- Rear end of a 42 mm stepper motor, with a driver housing sitting on top.
- Datum: centre of the stator's rear face, z away from the stator.
- Stator: 42 square, bore 25.2, air gap 0.1. Coil formers stand out 4.2 inside an octagon 36.4 across flats, with a 0.25 sheet on them.
- Bearing 688: 16 x 5, from z 2 to 7, free to slide, with a wave washer behind it that works at 0.6 high.
- Encoder magnet on the shaft: 10 diameter, z 7.5 to 10.5.
- Housing: 42.3 square, seated at z 9.5. Two spigots under it, 5.9 in diameter, reach down to z 8.7 over the two screw heads named below.
- Phase pins stand at y 16 on a 12 x 4.2 link board, its top at z 5.0. Their socket, 8.4 x 2.4, reaches down to z 6.7. Header solder tails: a row 14 long at y -16.6, ending at z 10.2.
- M3 screws on a 31 mm square: two pass through; the two at (15.5, -15.5) and (-15.5, 15.5) have heads 5.6 x 2.4 that must end below the housing.
- 2,000 a year, at low cost.

The air gap asks for one thing above all: the bearing's bore must be true to the stator. I therefore cut the stator face, the 25.16 spigot and the 16 mm bearing bore from one side in one set-up. Everything else but the screw holes can stay as cast, so it is a die casting in A380.

The bearing bore runs from z 2 to 7.6, which leaves the washer its 0.6. Beyond it an 11.6 hole clears the magnet. The octagonal well is 5.4 deep, which clears the link board by 0.4.

The cored features on top cost no machining. A slot 12.2 x 4.4 lets the phase socket down to the pins. A recess 1.2 deep gives the solder tails 1.9 mm of air above the metal. Two wells drop the screw heads to a seat at z 6, so they end at 8.4, 0.3 under the housing's spigots. The wells widen to 6.4 at the top, which lets the 5.9 spigots in. The screw holes are drilled 3.3.

CAD program (FreeCAD, mm):

```python
"""Rear cap."""

import FreeCAD as App
import Part
from FreeCAD import Vector
from math import cos, pi, radians, sin, tan

LEAD_IN = 0.3
FINGER_L = 20.5
RAIL_H = 9
BODY_H = 28
FRONT_H = 8.5
STACK_H = 18
REAR_H = 9.5
Z_RAIL = FINGER_L
Z_BODY = Z_RAIL + RAIL_H
Z_MOTOR = Z_BODY + BODY_H
Z_STACK = Z_MOTOR + FRONT_H
Z_REAR = Z_STACK + STACK_H
Z_ROTOR = Z_STACK + STACK_H / 2
FRAME, FRAME_CORNER, FRAME_BLEND, BOLT = 42.3, 3.5, 1.5, 31 / 2
FIT = 0.04
BOLTS = [(sx * BOLT, sy * BOLT) for sx in (1, -1) for sy in (1, -1)]
SHORT_BOLTS = [(x, y) for x, y in BOLTS if x != y]
DRAFT, CORE_DRAFT, STOCK, CAST_R = 1.5, 4, 0.4, 0.8
CAP_EDGE = 0.6
WELL_APOTHEM = 18.9
WELL_R = 2
REAR_WELL = 5.4
BOSS_D, SPIGOT_H, BOSS_RELIEF_D = 26.4, 1, 21
BEARING_D = 16
BEARING_W = 5
REAR_HOLE_D = 11.6
TIE_SEAT = 6
TIE_CBORE_D = 5.9
TIE_HOLE_D = 3.3
LEAD_Y, LEAD_SLOT = 16, (12.2, 4.4)  # where the phase pins come up
TAIL_ROOM, TAIL_ROOM_DEPTH = (20, 4.4), 1.2  # under the header's solder joints
WAVE_GAP = 0.6
STATOR_BORE = 25.2
POLES = 8
CUP_H = 7
CUP_GAP = 0.5
ROTOR_L = 2 * CUP_H + CUP_GAP
SHOULDER_L = 3.75
Z_REAR_BEARING = Z_ROTOR + ROTOR_L / 2 + SHOULDER_L
HEADER_Y = -16.6


def slope(height, angle):
    return height * tan(radians(angle))


def rounded(centres, radius, z):
    """The closed outline around equal corner arcs, whose centres run counterclockwise."""
    points = [Vector(x, y, z) for x, y in centres]
    count = len(points)
    along = [(points[(i + 1) % count] - points[i]).normalize() for i in range(count)]
    out = [Vector(d.y, -d.x, 0) for d in along]
    edges = []
    for i in range(count):
        j = (i + 1) % count
        start, end = points[i] + out[i] * radius, points[j] + out[i] * radius
        middle = points[j] + (along[i] - along[j]).normalize() * radius
        edges.append(Part.LineSegment(start, end).toShape())
        edges.append(Part.Arc(end, middle, points[j] + out[j] * radius).toShape())
    return Part.Wire(edges)


def tapered(outline, z, height, angle):
    """A drafted solid that narrows from the outline (arc centres, radius) at z."""
    centres, radius = outline
    far_radius = radius - slope(abs(height), angle)
    return Part.makeLoft([rounded(centres, radius, z), rounded(centres, far_radius, z + height)], True, True)


def cut_square(width, corner, blend):
    """A square with its corners cut at 45 degrees."""
    a = width / 2 - blend
    b = width / 2 - corner - slope(blend, 22.5)
    return [(a, -b), (a, b), (b, a), (-b, a), (-a, b), (-a, -b), (-b, -a), (b, -a)], blend


def octagon(apothem, radius):
    r = (apothem - radius) / cos(pi / POLES)
    angles = [(2 * i + 1) * pi / POLES for i in range(POLES)]
    return [(r * cos(a), r * sin(a)) for a in angles], radius


def slot(length, width, y):
    x = (length - width) / 2
    return [(-x, y), (x, y)], width / 2


def turned(*points):
    """The solid of a half section (radius, z) about z."""
    section = [Vector(r, 0, z) for r, z in points]
    face = Part.Face(Part.makePolygon(section + section[:1]))
    return face.revolve(Vector(0, 0, 0), Vector(0, 0, 1), 360)


def through(d, depth, mouth=LEAD_IN, far_mouth=0):
    """A through hole from z = 0 down, with a lead-in at one end or at both."""
    far = [(d / 2, far_mouth - depth)] if far_mouth else []
    return turned((0, 0), (d / 2 + mouth, 0), (d / 2, -mouth), *far, (d / 2 + far_mouth, -depth), (0, -depth))


def edges_at(shape, z):
    return [e for e in shape.Edges if abs(e.CenterOfMass.z - z) < 1e-5]


def cap_casting(height, well):
    """The cap's outside, its octagonal well and its solid boss, as cast. The face toward the stator is z = 0, and the cap lies above it."""
    boss = BOSS_D / 2
    cap = tapered(cut_square(FRAME, FRAME_CORNER, FRAME_BLEND), -STOCK, height + STOCK, DRAFT)
    cap = cap.cut(tapered(octagon(WELL_APOTHEM, WELL_R), -STOCK, well + STOCK, CORE_DRAFT))
    cap = cap.fuse(turned((0, -SPIGOT_H), (boss - slope(well + SPIGOT_H, DRAFT * 2), -SPIGOT_H), (boss, well), (0, well)))
    cap = cap.removeSplitter()
    return cap.makeFillet(CAST_R, edges_at(cap, well))


def stator_seat():
    """What is cut from a cap's inner side: the face for the stator, and the spigot for its bore."""
    spigot = (STATOR_BORE - FIT) / 2
    return turned((spigot - LEAD_IN, -SPIGOT_H), (FRAME, -SPIGOT_H), (FRAME, 0), (spigot, 0), (spigot, LEAD_IN - SPIGOT_H))


def outer_rim(cap, z):
    circles = [e for e in edges_at(cap, z) if isinstance(e.Curve, Part.Circle)]
    return max(circles, key=lambda e: e.Curve.Radius)


REAR_SEAT = (Z_REAR_BEARING - Z_REAR, Z_REAR_BEARING + BEARING_W + WAVE_GAP - Z_REAR)


def rear_cap_casting():
    relief, seat, hole = BOSS_RELIEF_D / 2, BEARING_D / 2 - STOCK, REAR_HOLE_D / 2
    seat_from, floor = REAR_SEAT[0], REAR_SEAT[1] - STOCK
    cap = cap_casting(REAR_H, REAR_WELL)
    cap = cap.cut(turned((0, -SPIGOT_H), (relief + slope(seat_from + SPIGOT_H, 2 * CORE_DRAFT), -SPIGOT_H), (relief, seat_from), (seat, seat_from),
                         (seat - slope(floor - seat_from, CORE_DRAFT), floor), (hole, floor), (hole - slope(REAR_H - floor, CORE_DRAFT), REAR_H), (0, REAR_H)))
    cap = cap.makeFillet(CAST_R * 0.75, [outer_rim(cap, z) for z in (seat_from, floor)])
    top = max(cap.Faces, key=lambda f: f.CenterOfMass.z)
    cap = cap.makeFillet(CAP_EDGE, top.OuterWire.Edges)
    # Cored: the slot for the phase pins, the room under the header, and the wells for the heads of the short tie screws
    cap = cap.cut(tapered(slot(*LEAD_SLOT, LEAD_Y), REAR_H, REAR_WELL - CAST_R - REAR_H, 2 * DRAFT))
    cap = cap.cut(tapered(slot(*TAIL_ROOM, HEADER_Y), REAR_H, -TAIL_ROOM_DEPTH, 3 * CORE_DRAFT))
    cap = cap.makeFillet(CAST_R, edges_at(cap, REAR_H - TAIL_ROOM_DEPTH))
    for x, y in SHORT_BOLTS:
        cap = cap.cut(Part.makeCone(TIE_CBORE_D / 2, TIE_CBORE_D / 2 + slope(REAR_H - TIE_SEAT, CORE_DRAFT), REAR_H - TIE_SEAT, Vector(x, y, TIE_SEAT)))
    return cap


cap = rear_cap_casting()
cap = cap.cut(stator_seat())
bearing = through(BEARING_D, REAR_SEAT[1] - REAR_SEAT[0])
bearing.Placement = App.Placement(Vector(0, 0, REAR_SEAT[0]), App.Rotation(Vector(1, 0, 0), 180))
cap = cap.cut(bearing)
for x, y in BOLTS:
    cap = cap.cut(Part.makeCylinder(TIE_HOLE_D / 2, REAR_H, Vector(x, y, 0)))

result = cap.removeSplitter()
Part.show(result)
```
